- Inside a motor spindle, this part keeps the stator core from creeping forward or turning in its aluminium sleeve.
- Heights run rearward from a step in the housing. The sleeve's front end must rest on that step, and nothing inside the sleeve may touch it first.
- Sleeve bore: 80.00 mm. It warms by up to 60 K.
- The core's front face is at 24 mm. It has two opposite notches at its rim, 8.2 mm wide, 2.2 mm deep and open inward to 37 mm from the axis.
- The winding head, 69 mm across, stands in the same space and needs 3 mm of air all round.
- Core and part go into the warmed sleeve together, from the front.
- Load: the motor's 1.6 Nm, and the stator's weight with the nose down.
- We need 200 a year. The space is dry.

The part must hold by its grip in the sleeve, cold and hot. Made of 6061-T6, it grows with the aluminium sleeve and keeps its full 0.08 mm of tightness. A steel ring would lose 80 x 60 x 0.000011 = 0.05 mm of that.

It is turned from tube to 80.08 mm outside and 75 mm inside. The bore gives the winding head exactly its 3 mm of air and leaves a 2.5 mm wall. Shrink stress stays under 0.08 / 80 x 69,000 = 69 MPa.

The ring is 23.5 mm long below the core, so it ends 0.5 mm short of the housing's step and the sleeve seats first.

Two tangs, 8 mm wide and 2 mm high, are left standing when the rest of the rear face is milled away. They enter the notches with 0.2 mm to spare in width and depth. If the core's own grip failed, they would share 1.6 / 0.039 = 41 N, which is trivial for them.

The model, in CadQuery:

```python
"""Stop ring. Grows with the sleeve and so stays tight when hot; it carries the stator, and its two tangs key it.

z = 0 is the ring's front end, 0.5 mm behind the housing's step; +z points rearward.
"""

import cadquery as cq

STOP_RING_FIT = 0.08
STATOR_D = 80
STOP_RING_ID = 75
STOP_RING_L = 23.5
TANG_W = 8
TANG_H = 2
SLEEVE_D = 90
SIDES = (-1, 1)

stop = (
    cq.Workplane("XY")
    .circle((STATOR_D + STOP_RING_FIT) / 2)
    .circle(STOP_RING_ID / 2)
    .extrude(STOP_RING_L + TANG_H)
)
beside_tangs = (
    cq.Workplane("XY")
    .workplane(offset=STOP_RING_L)
    .pushPoints([(0, s * (TANG_W + STATOR_D) / 2) for s in SIDES])
    .rect(SLEEVE_D, STATOR_D)
    .extrude(TANG_H)
)

result = stop.cut(beside_tangs)
```
